A column that carries a vertical slide needs its left side stiffened; take y backwards from the front face of its 20 mm thick, 659 mm high plate, and z up from its foot. The plate's edge has M6 threads at y 10, every 137.5 mm from z 50, the foot sends up M6 screws 6 mm outside that edge at y 50 and 95, and the slide is bolted to the front face at z 492 and 592 and must bear on that face alone. If the tool is driven into the work, this side takes 460 N m; two cable runs pass through it at y 53, z 322 and 403, in rubber bushes for 46 mm holes, and a clip with an M6 stud sits at y 13, z 363. One is needed for each of 200 machines a year, indoors.

Depth gives the stiffness here, so the rib is a flat plate on edge: 12 mm S235, laser cut, then drilled and powder coated. It reaches back to y 110 and begins at y 1, so the slide never touches it.

Above z 404 it tapers to 59 mm at the top. The worst section lies near the screw hole at z 462, where 460 N m gives about 30 MPa. That is far below yield, and what remains is stiffness.

The 12 mm thickness takes M6 threads in the lower edge, 13 mm deep, with 3 mm of metal on each side. It also sinks the heads of the five countersunk screws flush.

Five 46 mm windows stand 81 mm apart. Two carry the cable bushes, and each of the others saves 0.16 kg. The countersinks and the clip's thread give this rib a hand.

The model, in build123d:

```python
"""Left rib."""

from build123d import *

X = Vector(1, 0, 0)
Z = Vector(0, 0, 1)
PITCH = {3: 0.5, 4: 0.7, 5: 0.8, 6: 1, 8: 1.25, 16: 2}
TAP_DRILL = {3: 2.5, 4: 3.3, 5: 4.2, 6: 5, 8: 6.8, 16: 14}
CLEAR = {3: 3.4, 4: 4.5, 5: 5.5, 6: 6.6, 8: 9}
SUNK_HEAD = 2.24  # ISO 10642, in diameters
TOP = 740
COLUMN_Y = 740
COLUMN_TOP = 1415
COLUMN_T = 20
CHEEK_T, CHEEK_DEPTH, CHEEK_TIP, CHEEK_KNEE = 12, 110, 60, 1160
CHEEK_SETBACK = 1  # the slide bears on the column's plate alone
WINDOW_D, WINDOW_Y, WINDOW_Z = 46, 793, [835 + 81 * k for k in range(5)]
CHEEK_SCREW_Z = [806 + 137.5 * k for k in range(5)]
PLINTH = (190, 146, 16)
COLUMN_Z = TOP + PLINTH[2]
CHEEK_FOOT_Y = (790, 835)
RIB_CLIP = (WINDOW_Y - 40, WINDOW_Z[4] - 40)  # its clip holds the cable run that enters the top window


def outline(points, mode=Mode.ADD):
    area = sum(a[0] * b[1] - a[1] * b[0] for a, b in zip(points, points[1:] + points[:1]))
    Polygon(*(points if area > 0 else points[::-1]), align=None, mode=mode)


def discs(points, d, mode=Mode.ADD):
    with Locations(*points):
        Circle(d / 2, mode=mode)


def pierce(points, d):
    discs(points, d, Mode.SUBTRACT)


def boss(spots, way, d, length, mode=Mode.ADD):
    with Locations(*[Plane(spot, z_dir=way) for spot in spots]):
        Cylinder(d / 2, length, align=(Align.CENTER, Align.CENTER, Align.MIN), mode=mode)


def drill(spots, way, d, depth):
    boss(spots, way, d, depth, Mode.SUBTRACT)


def tap(spots, way, m, depth):
    """Blind thread; its core hole runs on for three pitches."""
    drill(spots, way, m, depth)
    drill(spots, way, TAP_DRILL[m], depth + 3 * PITCH[m])


def lead_in(spots, way, d, size=0.5):
    with Locations(*[Plane(spot, z_dir=way) for spot in spots]):
        Cone(d / 2 + size, d / 2, size, align=(Align.CENTER, Align.CENTER, Align.MIN), mode=Mode.SUBTRACT)


def countersink(spots, way, m, depth):
    drill(spots, way, CLEAR[m], depth)
    lead_in(spots, way, CLEAR[m], (SUNK_HEAD * m - CLEAR[m]) / 2)


def make_right_rib():
    height = COLUMN_TOP - COLUMN_Z
    with BuildPart() as rib:
        with BuildSketch(Plane.YZ):
            outline([(CHEEK_SETBACK, 0), (CHEEK_DEPTH, 0), (CHEEK_DEPTH, CHEEK_KNEE - COLUMN_Z), (CHEEK_TIP, height),
                     (CHEEK_SETBACK, height)])
            pierce([(WINDOW_Y - COLUMN_Y, z - COLUMN_Z) for z in WINDOW_Z], WINDOW_D)
        extrude(amount=CHEEK_T)
        countersink([(CHEEK_T, COLUMN_T / 2, z - COLUMN_Z) for z in CHEEK_SCREW_Z], -X, 6, CHEEK_T)
        tap([(CHEEK_T / 2, y - COLUMN_Y, 0) for y in CHEEK_FOOT_Y], Z, 6, 13)
    return rib.part


right = make_right_rib()
with BuildPart() as rib:
    mirror(right, Plane.YZ)
    drill([(0, RIB_CLIP[0] - COLUMN_Y, RIB_CLIP[1] - COLUMN_Z)], -X, 6, CHEEK_T)

result = rib.part
```
